Design the top plate of a welded pedestal, on which a robot arm is bolted. The pedestal itself can't be machined after welding, so this plate must supply the accurate seat.

Datum: pedestal axis, x forward.
- Below: an eight-sided frame, 1,180 mm across with 440 mm corner faces. Its rim has sixteen M16 threads on a 1,090 mm circle, the first at 11.25°.
- Above: the robot's foot, 754 mm square, and flush with its underside the connector box behind it, 262 mm wide and out to x = -490. Eight M24 bolts at (±335, ±258) and (±258, ±335), reaching 35 mm into the plate; two 20 mm locating pins at (350, 120) and (-350, -150).
- Cables hang through the middle: keep 500 mm diameter clear.
- An M6 earth screw at (-540, 180).
- Overturning moment up to 27 kNm, in any direction.
- Water and slurry fall on it and must not stand round the foot.

Quantity: 40 a year.

Because the frame stays as welded, all accuracy goes into a loose plate that fits on a milling machine. I plasma cut it from 50 mm S235 to the frame's outline, with a 560 mm hole for the cables, and then face only the seat, 2 mm deep. The plate is bedded on the rim in a skim of epoxy filler, which takes up the warp of the welds, and its screws are tightened once that has set. Screwed down dry, it would bend to the rim and spoil the seat.

The seat reaches 385 mm to the front and sides, 8 mm past the foot. To the rear it carries the connector box and runs out over the plate's edge, so water drains off instead of standing in a shallow tray.

The worst bolt lies 423 mm from the axis and sees 27 kNm x 423 / 715,156 mm² = 16 kN. The M24 threads go through the 48 mm that remain, and the bolts use 35 mm of them. The pin holes are reamed to 19.97 mm for a press fit.

The sixteen M16 heads sit in 26 mm counterbores, 20 mm deep, and end 2 mm below the machined face. Some of them lie in the drained strip behind the foot, and no head stands up there in the water's way.

CAD program (build123d, mm):

```python
"""Pedestal deck. The robot's seat is faced out to the rear edge, where water runs off."""

import math
from typing import NamedTuple
from build123d import *

class Ring(NamedTuple):
    """A bolt circle: thread, diameter, screw length and the angle of each screw."""
    m: int
    d: float
    length: int
    angles: tuple

    @property
    def spots(self):
        return [polar(self.d / 2, a) for a in self.angles]


def evenly(count, first=None):
    return tuple((180 / count if first is None else first) + 360 * k / count for k in range(count))


def polar(r, angle, about=(0, 0)):
    return about[0] + r * math.cos(math.radians(angle)), about[1] + r * math.sin(math.radians(angle))


def corners(x, y):
    return [(x, y), (-x, y), (-x, -y), (x, -y)]


STOCK = 3
RIDGE = 2.8
FACING = 2  # taken off a plate's mounting face
PRESS = {12: 0.022, 15: 0.025, 20: 0.03, 22: 0.03, 24: 0.03, 30: 0.03, 36: 0.04, 37: 0.04, 38: 0.04, 50: 0.04, 55: 0.05, 60: 0.05}  # interference by diameter
PITCH = {3: 0.5, 4: 0.7, 5: 0.8, 6: 1, 8: 1.25, 10: 1.5, 12: 1.75, 16: 2, 20: 2.5, 24: 3}
CLEAR = {3: 3.4, 4: 4.5, 5: 5.5, 6: 6.6, 8: 9, 10: 11, 12: 13.5, 16: 17.5, 20: 22, 24: 25}
CAP_HEAD = {3: (5.5, 2.5), 4: (7, 3), 5: (8.5, 4), 6: (10, 5), 8: (13, 6), 10: (16, 8), 12: (18, 10), 16: (24, 14)}  # ISO 4762: head, key
PEDESTAL_ACROSS = 1180
PEDESTAL_CORNER = 440
TALL_WALL = 6
WALL_BEND = 20
DECK = 50
DECK_SEAT = 385
DECK_HOLE_D = 560
DECK_RING = Ring(16, 1090, 50, evenly(16))
DECK_UNDER = 30
FOOT_BOLTS = corners(335, 258) + corners(258, 335)
FOOT_PINS = [(350, 120), (-350, -150)]
WORK = []
Z = Vector(0, 0, 1)


def note(kind, **sizes):
    WORK.append(dict(kind=kind, **sizes))


def outline(points, radius=0):
    wire = Wire.make_polygon(points)
    face = Face(wire)
    face = face if face.normal_at().Z > 0 else Face(Wire.make_polygon(points[::-1]))
    return face.fillet_2d(radius, face.vertices()) if radius else face


def oblong(x0, x1, y0, y1, radius=0):
    return outline([(x0, y0), (x1, y0), (x1, y1), (x0, y1)], radius)


def disc(d, at=(0, 0)):
    return Pos(*at) * Face(Wire.make_circle(d / 2))


def octagon(deep, wide, cut, mid=0):
    a, b = deep / 2, wide / 2
    return [(mid + x, y) for x, y in [(a, b - cut), (a - cut, b), (cut - a, b), (-a, b - cut), (-a, cut - b), (cut - a, -b), (a - cut, -b), (a, cut - b)]]


def cut_square(across, corner):
    """A square whose corners are cut off by faces of that width."""
    return octagon(across, across, corner / math.sqrt(2))


def rod(d, z0, z1, on=Plane.XY, at=(0, 0)):
    return on.location * Solid.make_cylinder(d / 2, z1 - z0, Plane((*at, z0)))


def prism(face, z0, z1, on=Plane.XY):
    return on.location * Solid.extrude(Pos(0, 0, z0) * face, Z * (z1 - z0))


def spun(points, on=Plane.XY):
    """A solid of revolution through (radius, z); a third number rounds that corner."""
    face = outline([p[:2] for p in points])
    for r, z, radius in (p for p in points if len(p) > 2):
        face = face.fillet_2d(radius, [face.vertices().sort_by_distance((r, z))[0]])
    return on.location * Solid.revolve(Plane.XZ * face, 360, Axis.Z)


def remove(*solids):
    add(list(solids), mode=Mode.SUBTRACT)


def plate(face, thick, *openings):
    """A flat blank on z = 0 with its cut openings."""
    with BuildSketch() as blank:
        add(face)
        for opening in openings:
            add(opening, mode=Mode.SUBTRACT)
    extrude(blank.sketch, thick, dir=Z)
    note("plate", face=blank.face(), thick=thick)


def skim(on, face, stock=STOCK + RIDGE, open_d=0):
    """Faces off what stands above the plane within an outline; open_d is a hole in its middle."""
    remove(prism(face, 0, stock + 1, on))
    note("skim", on=on, face=face, stock=stock, open_d=open_d)


def skim_halves(on, x0, x1, half):
    """Faces a plate's seat; while one half is cut, screws hold it by the other."""
    for y in (half / 2, -half / 2):
        skim(Plane(on.location * Pos(0, y)), oblong(x0, x1, -half / 2 - 10 * (y > 0), half / 2 + 10 * (y < 0), 9), FACING)


def drilled(on, spots, d, depth, kind="drill", through=True):
    remove(*(rod(d, -depth, 0, on, at) for at in spots))
    if not through:
        remove(*(on.location * Pos(*at, -depth) * spun([(0, 0), (d / 2, 0), (0, -0.3 * d)]) for at in spots))
    note(kind, on=on, spots=spots, d=d, depth=depth, through=through)


def spotfaced(on, spots, d, above):
    """Flat seats in the plane, sunk from above it."""
    drilled(on.offset(above), spots, d, above, "spotface")


def tapped(on, spots, m, depth, through=False, pitch=None):
    pitch = pitch or PITCH[m]
    remove(*(rod(m, -depth, 0, on, at) for at in spots))
    if not through:
        remove(*(rod(m - pitch, -depth - 2 * pitch, 0, on, at) for at in spots))
    note("tap", on=on, spots=spots, d=m, depth=depth, pitch=pitch, through=through)


def tight(d):
    return d - PRESS[d]


def counterbored(on, spots, m, thick, under):
    drilled(on, spots, CLEAR[m], thick)
    spotfaced(on.offset(under - thick), spots, CAP_HEAD[m][0] + 2, thick - under)


DECK_EARTH = (-540, 180)

top = Plane.XY.offset(DECK - FACING)
with BuildPart() as deck:
    plate(outline(cut_square(PEDESTAL_ACROSS, PEDESTAL_CORNER), WALL_BEND + TALL_WALL), DECK, disc(DECK_HOLE_D))
    skim_halves(top, -PEDESTAL_ACROSS / 2 - 10, DECK_SEAT, DECK_SEAT)
    tapped(top, FOOT_BOLTS, 24, DECK - FACING, True)
    tapped(top, [DECK_EARTH], 6, 12)
    counterbored(Plane.XY.offset(DECK), DECK_RING.spots, DECK_RING.m, DECK, DECK_UNDER)
    drilled(top, FOOT_PINS, tight(20), DECK - FACING, "ream")

result = deck.part
```
